A belt drive has two upright side plates with pulleys running between them. The plates are fixed along their lower edge. Two spacers near the top must keep them parallel.

- Gap between the plates: 56 mm.
- Each plate has 5.5 mm holes for M5 x 25 screws and is 14 mm thick. The screws come in from outside, on the spacer's axis, and clamp with about 3 kN.
- A running belt passes 11 mm from the axis of one spacer.
- Three drives per machine, two spacers in each: 180 a year.

Length is what matters: both spacers must be equal, or the plates and their bearings lean. So each is a plain round bar, faced to 56 mm on the lathe and tapped from both ends.

A diameter of 10 mm leaves 6 mm to the running belt. Round the screw hole it bears on 78.5 − 23.8 = 55 mm² of plate, which is 55 MPa at 3 kN and easy for 6061-T6.

The screws reach 11 mm into the pillar, more than two diameters, so aluminium threads hold. I tap 13 mm deep so that the screw clamps before it bottoms. The two holes end well apart, which leaves the middle solid.

CAD program (CadQuery, mm):

```python
"""Drive pillar."""

import math
import cadquery as cq

DRIVE_PLATE_T = 14
PULLEY_L, FRONT_PLATE_Y = 28, 20
GAP_Y = (FRONT_PLATE_Y + DRIVE_PLATE_T, FRONT_PLATE_Y + DRIVE_PLATE_T + 2 * PULLEY_L)


def tap(d, depth, pitch=None):
    """Blind tapped hole down the z from the origin, with the drill's point."""
    pitch = pitch or PITCH[d]
    drill_r = round(d - pitch + 0.001, 1) / 2
    drill_depth = depth + 2.5 * pitch
    point = drill_r / math.tan(math.radians(59))
    return (
        cq.Workplane("XZ")
        .polyline([
            (0, 0),
            (d / 2, 0),
            (d / 2, -depth),
            (drill_r, -depth),
            (drill_r, -drill_depth),
            (0, -drill_depth - point),
        ])
        .close()
        .revolve(360, (0, 0), (0, 1))
    )


PITCH = {3: 0.5, 4: 0.7, 5: 0.8, 6: 1, 8: 1.25, 10: 1.5, 12: 1.75}


def make_drive_pillar():
    length = GAP_Y[1] - GAP_Y[0]
    hole = tap(5, 13)
    return (
        cq.Workplane("XY")
        .circle(10 / 2)
        .extrude(length)
        .cut(hole.translate((0, 0, length)))
        .cut(hole.rotate((0, 0, 0), (1, 0, 0), 180))
    )


result = make_drive_pillar()
```
